Each arm of our drone starts as a carbon tube, 40 mm outside with a 1.5 mm wall, held at two places between two flat plates. Please design the holder for one place; we use 1,600 a year.

Take the tube's axis as datum, x outward along it. The plates' inner faces are at z = ±25, and each sends in two M3 screws at y = ±16.5 that reach 6 mm past that face. The worst vertical load is 1.3 kN. With one rotor of the pair at full lift and the other idle, the tube also twists with 17.6 N m.

At the inner place the tube ends 7 mm inward of the holder's middle. A notch in its end, 3.3 mm wide and 4.7 mm deep, faces up and must set the tube's depth and angle. Tubes have to be replaceable, and the wall must not be crushed.

The tube must come out again, so I grip it with a slit ring and one screw. The piece is milled from 6061, 14 mm thick, and stands the full 50 mm between the plates, so it also spaces them. The vertical load spread over the bore is 1,300 N / (40 × 14 mm), about 2.3 MPa.

The bore is 40 mm, with a 1.5 mm slit through an ear on one side. The wall opposite is 2.5 mm thick and flexes when an M3 screw at 1.3 N m draws the ear shut. The screw pulls with about 2.2 kN, and 0.15 × 2.2 kN × 49/21 × 40 mm gives some 30 N m of friction against the twist. Whether the tube's wall bears that squeeze is to be tested. Four blind M3 threads, 7 mm deep, meet the plate screws.

A 3 mm hole from the top takes a spring pin for the notch. It stands 4 mm inward of the middle, only 3 mm from the inner face. The notch can then stay shallow, and over the remaining 9 mm the clamp squeezes a closed ring of tube. One piece serves both places; at the outer one the pin hole stays empty.

CAD program (FreeCAD, mm):

```python
"""Stem clamp."""

import FreeCAD as App
import Part
from FreeCAD import Vector
import math

TAPPED, CLEAR = {3: 2.5, 4: 3.3}, {3: 3.4, 4: 4.5, 5: 5.5}  # drills for M3 to M5
STEM_D = 40
CLAMP_T = 14
CLAMP_W = 45
CLAMP_H = 50
THREAD_L, LEAD_IN = 7, 0.4  # blind M3 threads; chamfers on milled bores
CLAMP_SCREW_Y, CLAMP_PINCH_Y, CLAMP_EAR, CLAMP_EAR_H, SLIT = 16.5, 27.5, 31.5, 16, 1.5
DOWEL_D = 3
DOWEL_X = -4  # the pin stands near the clamp's inner face, so that the stem's notch is shallow and the clamp grips a closed ring


def outline(corners, x):
    """A face across X through square corners (y, z, radius)."""
    points = [Vector(x, y, z) for y, z, r in corners]
    arcs = []
    for i, (y, z, r) in enumerate(corners):
        p = points[i]
        back = (points[i - 1] - p).normalize()
        ahead = (points[(i + 1) % len(points)] - p).normalize()
        middle = p + (back + ahead) * (r * (1 - math.sqrt(0.5)))
        arcs.append((p + back * r, middle, p + ahead * r))
    edges = []
    for i, arc in enumerate(arcs):
        edges.append(Part.Arc(*arc).toShape())
        edges.append(Part.LineSegment(arc[2], arcs[(i + 1) % len(arcs)][0]).toShape())
    return Part.Face(Part.Wire(edges))


def revolved(points, axis):
    """A solid turned from a closed profile about an axis through the origin."""
    profile = Part.Face(Part.makePolygon(points + points[:1]))
    return profile.revolve(Vector(0, 0, 0), axis, 360)


def rod(start, way, length, d):
    return Part.makeCylinder(d / 2, length, start, way)


def tapped_hole(start, way, size, depth):
    """A blind thread at its major diameter, with the drilled hole and its point beyond."""
    r, core, drilled = size / 2, TAPPED[size] / 2, depth + size * 2 / 3
    section = [(0, 0), (r, 0), (r, depth), (core, depth), (core, drilled), (0, drilled + core * math.tan(math.radians(31)))]
    hole = revolved([Vector(x, 0, z) for x, z in section], Vector(0, 0, 1))
    hole.Placement = App.Placement(start, App.Rotation(Vector(0, 0, 1), way))
    return hole


def clamp_outline():
    w, h, ear = CLAMP_W / 2, CLAMP_H / 2, CLAMP_EAR_H / 2
    return outline([(-w, -h, 2), (w, -h, 2), (w, -ear, 2.2), (CLAMP_EAR, -ear, 1), (CLAMP_EAR, ear, 1), (w, ear, 2.2), (w, h, 2), (-w, h, 2)], -CLAMP_T / 2)


def stem_bore():
    """The bore along X, with a lead-in at both ends."""
    t, r = CLAMP_T / 2, STEM_D / 2
    section = [(-t, 0), (t, 0), (t, r + LEAD_IN), (t - LEAD_IN, r), (LEAD_IN - t, r), (-t, r + LEAD_IN)]
    return revolved([Vector(x, y, 0) for x, y in section], Vector(1, 0, 0))


def make_stem_clamp():
    """Bored along X; an M3 screw, at 1.3 N m, draws its ear shut."""
    h, ear = CLAMP_H / 2, CLAMP_EAR_H / 2
    up, down = Vector(0, 0, 1), Vector(0, 0, -1)
    clamp = clamp_outline().extrude(Vector(CLAMP_T, 0, 0))
    clamp = clamp.cut(stem_bore())
    clamp = clamp.cut(Part.makeBox(CLAMP_T, CLAMP_EAR, SLIT, Vector(-CLAMP_T / 2, CLAMP_EAR / 2, -SLIT / 2)))
    for s in (1, -1):
        for y in (-CLAMP_SCREW_Y, CLAMP_SCREW_Y):
            clamp = clamp.cut(tapped_hole(Vector(0, y, s * h), Vector(0, 0, -s), 3, THREAD_L))
    clamp = clamp.cut(rod(Vector(0, CLAMP_PINCH_Y, 0), up, ear, CLEAR[3]))
    clamp = clamp.cut(rod(Vector(0, CLAMP_PINCH_Y, 0), down, ear, 3))
    clamp = clamp.cut(rod(Vector(DOWEL_X, 0, 0), up, h, DOWEL_D))
    return clamp


result = make_stem_clamp()
Part.show(result)
```
